Design the deck that covers a wafer machine's drives and carries its stage and controls. Datum: top face, centre line, hood's mouth; y aft, mm.

- Eight pillars with M5 studs, 8 long, at x ±113, y -235, -85, 75, 215.
- Front skirt: 1 thick, inside 250 wide from y -323, corners R41, upper edge 3 below the datum.
- Hood: inside 246 wide to y 303, corners R46. Both sheets fasten to the deck's edge with M3 screws, 8 below the datum: the skirt at x ±64 in front and at y -263 and -24 on each side, the hood at y 28 and 247 on each side.
- A neck, 12 wide, travels from y 6 to 286 on the centre line. The carriage below comes within 5.5 of the datum. At its rear position, y 123 to 242 and 150 wide, it needs access from above.
- Screen body 91 x 54 at y -283.5; 16 mm stop switch at x -80, 22 mm button at x 91.5, both y -277.
- Stage with cassette: 5.5 kg, ahead of y -3. M4 screws from below at x ±90, y -45 and x ±60, y -200; 3 mm dowels at x ±90, y -65. Its sensors, up to 11 thick, reach down through the deck at x ±45, y -121; x -30, y -196; x 28, y -21; and x ±104, y -10. Eleven clips for their leads are screwed under the deck with M3, where the stage hides the holes.
- Posts for hood and roof, M4 from below: two at x ±116, y 34, each with a 3 mm dowel at y 27, and two at x ±31.5, y 297.
- Two covers over the access to the carriage: M3 at x ±20 and ±87, y 46 and 282.
- Light beam's head: M2 at x 22, y 25.5 and 34.5. Grommets for leads, in 14 mm holes: x 102, y 50 and 262.

Keep it light. 60 a year.

The edge must be thick enough for screws, and the middle thin enough for the carriage. I mill the deck from 6061 tooling plate, 14 thick, and pocket it from below to a skin of 4. That leaves 1.5 above the carriage and takes off about 89,000 x 10 mm³, or 2.4 kg.

A rim of 12 or more remains, but for the rear corners, where it is 10.3 and takes no screws. Its M3 threads, 8 deep, hold skirt and hood. Round each pillar a boss of radius 9 keeps the full height for the M5 studs.

The top 3 stand out by 1 in front and cover the skirt's raw edge. Behind the mouth the outline steps in to fit inside the hood.

A slot 14 wide, from y 2 to 290, passes the neck with 1 on each side and 4 at each end. Round it, an opening 164 x 224 gives access to the carriage. The controls sit in the 4 skin, which the panel nuts of switch and button can clamp.

The part in CadQuery (millimetres):

```python
"""Deck. z = 0 is its underside, so the brief's datum lies at z = 14; DECK_TOP and SIDE_SCREW_Z are heights above the bench."""

import math
import cadquery as cq

DOWN, LEFT, RIGHT, FORE, AFT = (0, 0, -1), (-1, 0, 0), (1, 0, 0), (0, -1, 0), (0, 1, 0)
PITCH = {2: 0.4, 3: 0.5, 4: 0.7, 5: 0.8, 6: 1, 8: 1, 10: 0.75}  # M8 and M10 are fine
CLEAR = {2: 2.4, 3: 3.4, 4: 4.5, 5: 5.5}
DOWEL_TIGHT = 2.98
DOWEL_SLIP = 3.03
DOWEL_PILOT = 2.8
DOWEL_LEAD_IN = 0.3
LEAD_IN = 0.5
CUTTER_R = 3.5  # inside corners
WAFER_Y = -121
HALF, FRONT, REAR, FRONT_R, REAR_R = 125, -323, 305, 41, 48
SKIRT_T = 1
HOOD_T = 2
DECK_TOP, DECK_LIP, DECK_STEP_Y, DECK_EDGE = 82, 3, -4, 0.5
DECK_T, DECK_SKIN, DECK_RIM, DECK_BOSS_R = 14, 4, 12, 9
DECK_Z = DECK_TOP - DECK_T
SIDE_SCREW_Z, SKIRT_FRONT_X, SKIRT_SIDE_Y, HOOD_SIDE_Y = 74, 64, (-263, -24), (28, 247)
REAR_POST_X = 31.5
REAR_POST_Y = 297
POST_X = 116
POST_Y = 31
POST_SCREW_Y = 3
POST_DOWEL_Y = -4
PILLAR_X = 113
PILLAR_Y = (-235, -85, 75, 215)
PILLAR_D = 5
PILLAR_STUD = 8
HATCH_X, HATCH_Y, NECK_SLOT, NECK_SLOT_Y = 82, (52, 276), 14, (2, 290)
COVER_Y = (40, 288)
COVER_SCREW_X = (20, 87)
COVER_EDGE = 6
RISERS = ((102, 50), (102, 262))
RISER_D = 14
SCREEN_Y = -283.5
SCREEN_CUT = (92, 55)
STOP_AT = (-80, -277)
BUTTON_AT = (91.5, -277)
STOP_HOLE = 16.2
PANEL_HOLE = 22.3
STAGE_SCREWS, STAGE_DOWEL, SEAT_SWITCH_X, SENSOR_HOLE = ((90, -45), (60, -200)), (90, -65), 45, 13
BEAM_AT = (22, 30)
BEAM_HOLES = 9
REFLEX = {  # in the stage, looking straight up; each is set to see as far as 190: past the top wafer, and short of the cassette's end wall and the roof
    "occupied": (-30, -196),  # any wafer in the cassette
    "protrusion": (28, -21),  # a wafer that stands out by 4
    "left gap": (-104, -10), "right gap": (104, -10),  # a finger between cassette and hood
}
CLIP_SCREW = 11
LANE_X = 79
LANE_Y = -149
DECK_CLIPS = (*[(side * LANE_X, y, 90 + side * 90) for side in (-1, 1) for y in (-105, -50)], *[(x, LANE_Y, 270) for x in (-42, -10, 22, 60)],
              (50, -43, 225), (-58, WAFER_Y, 90), (-54.5, -180, 180))  # x, y and angle; the stage covers their screws' holes


def both(spots):
    """Each spot on the left and on the right."""
    return [(side * x, *rest) for x, *rest in spots for side in (-1, 1)]


def seat(spot, way):
    """A plane whose z points out of the face; its x is level."""
    return cq.Plane(origin=spot, xDir=AFT if way in (LEFT, RIGHT) else RIGHT, normal=way)


def rectangle(xs, ys, height, radius):
    return (
        cq.Workplane("XY", origin=(sum(xs) / 2, sum(ys) / 2, 0))
        .box(xs[1] - xs[0], ys[1] - ys[0], height, centered=(True, True, False))
        .edges("|Z")
        .fillet(radius)
    )


def round_corners(body, spots, radius):
    return (
        body.edges("|Z")
        .filter(lambda e: any(math.dist((e.Center().x, e.Center().y), s) < 0.01 for s in spots))
        .fillet(radius)
    )


def tap(body, spot, d, depth, way):
    return (
        body.copyWorkplane(cq.Workplane(seat(spot, way)))
        .hole(d, depth)
        .copyWorkplane(cq.Workplane(seat(spot, way)))
        .hole(d - PITCH[d], depth + 3 * PITCH[d])
    )


def clip_screws(clips):
    return [(x + CLIP_SCREW * math.cos(math.radians(a)), y + CLIP_SCREW * math.sin(math.radians(a))) for x, y, a in clips]


PILLARS = both([(PILLAR_X, y) for y in PILLAR_Y])
DECK_CLIP_SCREWS = clip_screws(DECK_CLIPS)
SKIRT_SCREWS = [((x, FRONT, SIDE_SCREW_Z), FORE) for x in (-SKIRT_FRONT_X, SKIRT_FRONT_X)] + [((way[0] * HALF, y, SIDE_SCREW_Z), way) for way in (LEFT, RIGHT) for y in SKIRT_SIDE_Y]
HOOD_SCREWS = [((way[0] * (HALF - HOOD_T), y, SIDE_SCREW_Z), way) for way in (LEFT, RIGHT) for y in HOOD_SIDE_Y]
REAR_POSTS = both([(REAR_POST_X, REAR_POST_Y)])
POST_SCREWS, POST_DOWELS = both([(POST_X, POST_Y + POST_SCREW_Y)]), both([(POST_X, POST_Y + POST_DOWEL_Y)])
COVER_SCREWS = [(x, y) for x in COVER_SCREW_X for y in (COVER_Y[0] + COVER_EDGE, COVER_Y[1] - COVER_EDGE)]
BEAM_SCREWS = [(BEAM_AT[0], BEAM_AT[1] + side * BEAM_HOLES / 2) for side in (-1, 1)]
SEAT_SWITCHES = both([(SEAT_SWITCH_X, WAFER_Y)])


def plan(z=0.0, grow=0.0):
    """The body from above: as wide as the skirt in front, and as the hood's inside behind."""
    front, rear = HALF + grow, HALF - HOOD_T
    low, high = FRONT - grow, REAR - HOOD_T
    front_r, rear_r = FRONT_R + grow, REAR_R - HOOD_T
    step = math.sqrt(CUTTER_R ** 2 - (CUTTER_R - (front - rear)) ** 2)
    return (
        cq.Workplane("XY", origin=(0, 0, z))
        .moveTo(0, high)
        .lineTo(rear - rear_r, high)
        .tangentArcPoint((rear, high - rear_r), relative=False)
        .lineTo(rear, DECK_STEP_Y + step)
        .tangentArcPoint((front, DECK_STEP_Y), relative=False)
        .lineTo(front, low + front_r)
        .tangentArcPoint((front - front_r, low), relative=False)
        .lineTo(0, low)
        .mirrorY()
    )


body = plan().extrude(DECK_T)
body = body.union(plan(DECK_T - DECK_LIP, grow=SKIRT_T).extrude(DECK_LIP))
body = body.faces(">Z").edges().chamfer(DECK_EDGE)

# leaves a rim, and a boss for each pillar
wall = HALF - HOOD_T - DECK_RIM
boss_half = math.sqrt(DECK_BOSS_R ** 2 - (PILLAR_X - wall) ** 2)
pocket = rectangle((-wall, wall), (FRONT + DECK_RIM, REAR - HOOD_T - DECK_RIM), DECK_T - DECK_SKIN, 30)
pocket = pocket.cut(cq.Workplane("XY").pushPoints(PILLARS).circle(DECK_BOSS_R).extrude(DECK_T - DECK_SKIN))
pocket = round_corners(pocket, both([(wall, y + side * boss_half) for y in PILLAR_Y for side in (-1, 1)]), 8.5)
body = body.cut(pocket)

# service hatch, the neck's slot and the screen's opening
hatch = rectangle((-HATCH_X, HATCH_X), HATCH_Y, DECK_T, 10)
hatch = hatch.union(rectangle((-NECK_SLOT / 2, NECK_SLOT / 2), NECK_SLOT_Y, DECK_T, CUTTER_R))
hatch = round_corners(hatch, both([(NECK_SLOT / 2, y) for y in HATCH_Y]), 2)
screen = (
    cq.Workplane("XY", origin=(0, SCREEN_Y, 0))
    .box(*SCREEN_CUT, DECK_T, centered=(True, True, False))
    .edges("|Z")
    .fillet(CUTTER_R)
)
body = body.cut(hatch).cut(screen)

# holes from the top
body = (
    body.copyWorkplane(cq.Workplane("XY", origin=(0, 0, DECK_T)))
    .pushPoints([STOP_AT]).hole(STOP_HOLE, DECK_SKIN)
    .pushPoints([BUTTON_AT]).hole(PANEL_HOLE, DECK_SKIN)
    .pushPoints([*SEAT_SWITCHES, *REFLEX.values()]).hole(SENSOR_HOLE, DECK_SKIN)
    .pushPoints(RISERS).cskHole(RISER_D, RISER_D + 2 * LEAD_IN, 90, DECK_SKIN)
    .pushPoints([*both(STAGE_SCREWS), *POST_SCREWS, *REAR_POSTS]).hole(CLEAR[4], DECK_T)
    .pushPoints(both([STAGE_DOWEL])).cskHole(DOWEL_SLIP, DOWEL_SLIP + 2 * DOWEL_LEAD_IN, 90, DECK_SKIN)
    .pushPoints(POST_DOWELS).cskHole(DOWEL_TIGHT, DOWEL_TIGHT + 2 * DOWEL_LEAD_IN, 90, 4)
    .pushPoints(POST_DOWELS).hole(DOWEL_PILOT, 4 + 0.6)
    .pushPoints(both(COVER_SCREWS) + DECK_CLIP_SCREWS).hole(3, DECK_SKIN)
    .pushPoints(BEAM_SCREWS).hole(2, DECK_SKIN)
)

# blind threads from below and from the sides
for x, y in PILLARS:
    body = tap(body, (x, y, 0), PILLAR_D, PILLAR_STUD + 1.2, DOWN)
for (x, y, z), way in SKIRT_SCREWS + HOOD_SCREWS:
    body = tap(body, (x, y, z - DECK_Z), 3, 8, way)

result = body
```
